- This piece ends a robot's femur and carries the knee joint.
- Datum: centre of the knee axis; x runs back along the femur, z along the axis.
- Femur: 16 mm tube whose shoulder lies at x = 40, with a 13 mm spigot reaching 14 mm toward the knee.
- Knee shaft: 6.35 mm, in two needle bearings 11.11 mm across and 6.35 mm long. Its collar starts at z = 15.8.
- Tibia hub: 17 mm wide over its washers. The tibia's 16 mm round boss swings 37.5° each way from square to the femur.
- Angle sensor: bracket on either side, with lips 17.1 mm apart across the femur and M2.5 screws at x = 11, y = ±5.5.
- Load: 47 N m of twist about the femur when the robot stumbles.
- Indoors; four a year.

Twist decides this piece. I mill it from 7075-T6, with both bearing seats reamed in line through the cheeks. The cheeks stand 17.2 mm apart, which leaves the hub 0.1 mm a side. They are 6.9 mm thick, just over a bearing's length, and 17 mm high to fit the sensor bracket.

At full swing the tibia's boss reaches x = 16.6 beside the fork's floor, so the throat stops at 17.5. The floor is 6.5 mm thick there, with a round boss behind it flush with the femur.

The spigot is bonded into a 13.05 mm socket. Over 14 mm of length the bond sees about 13 MPa at 47 N m. A 4 mm spring pin crosses its middle and would itself shear only at 5.6 kN × 13 mm = 73 N m. Both cheeks have the bracket's threads, so one piece serves left and right legs. Chamfers at the mouth lead the hub and washers in.

The model, in build123d:

```python
"""Knee fork."""

import math
from collections import namedtuple
from functools import cache
from build123d import *

SHAFT_UNDER = 5.5
FLANGE_GAP = 0.3
WASHER_T, WASHER_SUNK, END_PLAY = 1, 0.5, 0.1
PLAY = 0.05
LEAD = 0.4
Needles = namedtuple("Needles", "name d w seat needle count grams")  # the seat is R7, as a drawn cup needs in light alloy
Brackets = namedtuple("Brackets", "high heel toe screw_x screw_l")


class Hinge(namedtuple("Hinge", "prefix shaft seat washer r hub_w fork_w throat root bearing bracket")):
    """A size of joint. The hub's seat is up to 0.04 tight on the h6 shaft (0.03 in a knee); throat is the front face of the fork's floor. root is the back face in other forks; in this one that is KNEE_FORK_ROOT."""

    @property
    def gap(self):
        return self.hub_w + 2 * (WASHER_T - WASHER_SUNK + END_PLAY)

    @property
    def flange_z(self):
        return self.fork_w / 2 + FLANGE_GAP

    @property
    def shaft_top(self):
        return self.fork_w / 2 + self.bracket.high - SHAFT_UNDER

    @property
    def screws(self):
        return [(self.bracket.screw_x, side * BRACKET_SCREW_Y) for side in (-1, 1)]

    def named(self, piece):
        return (self.prefix + piece).capitalize()


HINGE = Hinge("", 8, 7.96, 14, 10, 20, 38, 24, 30, Needles("HN0808", 12, 8, 11.97, 1.5, 19, (1.49, 1.22)), Brackets(9.5, 8, 18.5, 14, 16))
KNEE_HINGE = Hinge("knee ", 6.35, 6.32, 14, 8.5, 16, 31, 17.5, 22, Needles("B-44", 11.11, 6.35, 11.08, 1.88, 13, (1.1, 1.3)), Brackets(13.5, 7.5, 14.5, 11, 20))
FORK_LEAD = 1
TUBE_D = 16
SOCKET = 16
BOSS = 20
KNEE_END, KNEE_SOCKET, SPIGOT_D, KNEE_BEVEL = 40, 14, 13, 5  # a knee fork's round boss is flush with the femur, whose end is turned down into it
KNEE_FORK_ROOT, SPIGOT_PIN_D = 24, 4  # the back of that fork's floor, and the spring pin through its boss: both carry the femur's torsion
PIN_D = 3
PIN_IN = 7
DRAW_GAP = 0.5
BRACKET_SCREW_Y = 5.5
UP = (Align.CENTER, Align.CENTER, Align.MIN)
DOWN = (Align.CENTER, Align.CENTER, Align.MAX)
X = Vector(1, 0, 0)
Z = Vector(0, 0, 1)


def hole(at, out, d, depth, lead=0, far_lead=0):
    """A hole into the face that looks toward out, with lead-in chamfers."""
    mouth = Plane(at, z_dir=out)
    with Locations(mouth):
        Cylinder(d / 2, depth, align=DOWN, mode=Mode.SUBTRACT)
        if lead:
            Cone(d / 2, d / 2 + lead, lead, align=DOWN, mode=Mode.SUBTRACT)
    if far_lead:
        with Locations(mouth.offset(-depth)):
            Cone(d / 2 + far_lead, d / 2, far_lead, align=UP, mode=Mode.SUBTRACT)


def upright(sketch):
    face = sketch.faces()[0]
    return face if face.normal_at().Z > 0 else -face


def tongue(radius, length):
    """Round about the origin, straight from there to x = length."""
    side = math.copysign(radius, length)
    with BuildSketch() as outline:
        with BuildLine():
            Polyline((0, -radius), (length, -radius), (length, radius), (0, radius))
            ThreePointArc((0, radius), (-side, 0), (0, -radius))
        make_face()
    return upright(outline.sketch)


def socket(mouth, out, across, d=TUBE_D, boss=BOSS, deep=SOCKET, pin_in=PIN_IN, pin_d=PIN_D):
    """The socket for a tube, and the hole for its spring pin."""
    hole(mouth, out, d + PLAY, deep, LEAD)
    hole(Vector(mouth) - out * pin_in + across * (boss / 2), across, pin_d, boss)


def fork_holes(at, pot_sides=(1, -1), size=HINGE):
    """Bearing seats in line through both cheeks, and threads for the potentiometer's bracket."""
    at = Plane(at)
    hole(at.from_local_coords((0, 0, size.fork_w / 2)), at.z_dir, size.bearing.seat, size.fork_w, LEAD, LEAD)
    for side in pot_sides:
        for x, y in size.screws:
            hole(at.from_local_coords((x, y, side * size.fork_w / 2)), at.z_dir * side, 2.5, (size.fork_w - size.gap) / 2)


def fork_mouth(at, size=HINGE):
    """The chamfers that lead a hub and its washers in between the cheeks."""
    half = [(FORK_LEAD - size.r, size.gap / 2), (-FORK_LEAD - size.r, size.gap / 2 + 2 * FORK_LEAD)]
    with BuildSketch(Plane.XZ) as wedge:
        Polygon(*half, *[(x, -z) for x, z in half[::-1]], align=None)
    extrude(at * wedge.sketch, 2 * size.r, both=True, mode=Mode.SUBTRACT)


def knee_cheeks(root):
    """The fork of a knee, bevelled behind its floor."""
    size = KNEE_HINGE
    cheeks = extrude(tongue(size.r, root), size.fork_w / 2, both=True)
    chamfer(cheeks.edges().filter_by(Axis.Y).group_by(Axis.X)[-1], KNEE_BEVEL)
    fork_mouth(Location(), size)
    with Locations((size.throat, 0)):
        Box(2 * size.throat, 2 * size.r, size.gap, align=(Align.MAX, Align.CENTER, Align.CENTER), mode=Mode.SUBTRACT)
    fork_holes(Location(), size=size)


@cache
def make_knee_fork():
    with BuildPart() as fork:
        knee_cheeks(KNEE_FORK_ROOT)
        with BuildSketch(Plane.YZ.offset(KNEE_FORK_ROOT)):
            Circle(TUBE_D / 2)
        extrude(amount=KNEE_END - KNEE_FORK_ROOT)
        socket((KNEE_END, 0, 0), X, Z, SPIGOT_D, TUBE_D, KNEE_SOCKET + DRAW_GAP, pin_d=SPIGOT_PIN_D)
    return fork.part


result = make_knee_fork()
```
